400 a year, please, of the fixed plate that carries one end of a cabinet's drop-down door. The same part serves left and right.

Origin: the pivot axis. The cabinet's floor lies 38 mm below, its back 218 mm behind. A cross rib stands on the floor 32 to 36 mm behind, its top 7.5 mm below the axis. The door's inner face lies 8.5 mm in front of the axis and keeps that distance as it turns; its lower edge swings in under the axis, to 25 mm behind. The plate must clear both.

The door's stay swings 80° beside the plate, with a 0.5 mm washer between. Through the plate pass:

- the pivot, 6 mm, with a shoulder 5 mm long;
- a brake pin, 6 mm, at 110 mm radius, from straight behind up to 80°, where it must stop. Its 6 mm shoulder also holds that washer, a 1 mm washer and a disc spring pressed to 0.5 mm;
- a spring post, 12 mm, at 75 mm radius, from 5° to 85°.

The spring's other end is anchored by an M6 screw 207 mm behind the axis. With the door open it pulls 296 N, and the pivot carries about 330 N.

Pivot, brake track and spring anchor all belong in one plate. Their distances then come from one laser cut, and the spring's pull runs from anchor to pivot inside the plate instead of through the cabinet.

I use 4 mm S235. The pin's shoulder asks for just that: 6 - 0.5 - 1 - 0.5 = 4 mm. At the pivot, 330/(6 × 4) = 14 N/mm² of bearing pressure is low.

The pin's track is 6.3 mm wide and its upper end stops the door. The post's slot is 14 mm wide, 1 mm clear all round, so the post never hits first. Between the two slots 25 mm of metal remains for the brake washers to rub on.

The plate is welded to the floor along 182 mm and to the back over 56 mm. Its nose, with the 6.2 mm pivot bore, reaches forward over the cross rib and rests on it. The plate is flat, so it fits either side.

The part in FreeCAD (millimetres):

```python
"""Hinge cheek."""

import math
import FreeCAD as App
import Part
from FreeCAD import Vector

SHEET = 2
CLEAR = {3: 3.4, 4: 4.5, 5: 5.5, 6: 6.6, 8: 9}
FRAME_Y0 = 230
SKIRT_Z = 110
CAB_D = FRAME_Y0
PIVOT_Y = 10
PIVOT_Z = 150
STAY_T = 4
STAY_R = 110
DOOR_SWING = 80
PIVOT_BORE, PIVOT_EDGE, TRACK_W, TRACK_EDGE, CHEEK_SOLE_Y, CHEEK_HEEL = 6.2, 7.5, 6.3, 16, 46, 56  # the sole begins behind the floor's rib; the heel is welded to the back
SPRING_R = 75
SPRING_ANGLE = 5
ANCHOR_Y = 207
SPRING_POST_D = 12


def drill(y, d):
    return Part.makeCylinder(d / 2, 2 * STAY_T, Vector(-STAY_T, y, 0), Vector(1, 0, 0))


def outline(corners, x):
    """A closed outline of corners (y, z) or (y, z, radius)."""
    points, knees = [Vector(x, c[0], c[1]) for c in corners], []
    for k, corner in enumerate(corners):
        here, radius = points[k], corner[2] if len(corner) > 2 else 0
        if not radius:
            knees.append([here])
            continue
        back = (points[k - 1] - here).normalize()
        ahead = (points[(k + 1) % len(points)] - here).normalize()
        half = back.getAngle(ahead) / 2
        middle = (back + ahead).normalize()
        knees.append([here + back * (radius / math.tan(half)),
                      here + middle * (radius / math.sin(half) - radius),
                      here + ahead * (radius / math.tan(half))])
    edges = []
    for k, knee in enumerate(knees):
        edges.append(Part.LineSegment(knees[k - 1][-1], knee[0]).toShape())
        if len(knee) == 3:
            edges.append(Part.Arc(*knee).toShape())
    return Part.Face(Part.Wire(edges))


def prism(corners, start, end):
    """An outline of corners (y, z), extruded along X."""
    return outline(corners, start).extrude(Vector(end - start, 0, 0))


def arc_slot(radius, start_angle, end_angle, width):
    """A round-ended slot along an arc about the pivot, cut through the cheek."""
    a, b, r = math.radians(start_angle), math.radians(end_angle), width / 2

    def polar(distance, angle, along=0):
        return Vector(-STAY_T,
                      distance * math.cos(angle) - along * math.sin(angle),
                      distance * math.sin(angle) + along * math.cos(angle))

    middle = (a + b) / 2
    edges = [
        Part.Arc(polar(radius + r, a), polar(radius + r, middle), polar(radius + r, b)).toShape(),
        Part.Arc(polar(radius + r, b), polar(radius, b, r), polar(radius - r, b)).toShape(),
        Part.Arc(polar(radius - r, b), polar(radius - r, middle), polar(radius - r, a)).toShape(),
        Part.Arc(polar(radius - r, a), polar(radius, a, -r), polar(radius + r, a)).toShape(),
    ]
    return Part.Face(Part.Wire(edges)).extrude(Vector(2 * STAY_T, 0, 0))


floor, sole, reach, back = SKIRT_Z + SHEET - PIVOT_Z, CHEEK_SOLE_Y - PIVOT_Y, STAY_R + TRACK_EDGE, CAB_D - SHEET - PIVOT_Y
cheek = prism([(-PIVOT_EDGE, -PIVOT_EDGE, 7), (sole, -PIVOT_EDGE), (sole, floor), (back, floor), (back, floor + CHEEK_HEEL), (reach, floor + CHEEK_HEEL, 6),
               (reach, reach, 100), (-PIVOT_EDGE, reach, 5)], -STAY_T / 2, STAY_T / 2)
cheek = cheek.cut(drill(0, PIVOT_BORE))
cheek = cheek.cut(drill(ANCHOR_Y, CLEAR[6]))
# the stay pin's track, and room for the spring's post
cheek = cheek.cut(arc_slot(STAY_R, 0, DOOR_SWING, TRACK_W))
cheek = cheek.cut(arc_slot(SPRING_R, SPRING_ANGLE, SPRING_ANGLE + DOOR_SWING, SPRING_POST_D + 2))

result = cheek
Part.show(result)
```
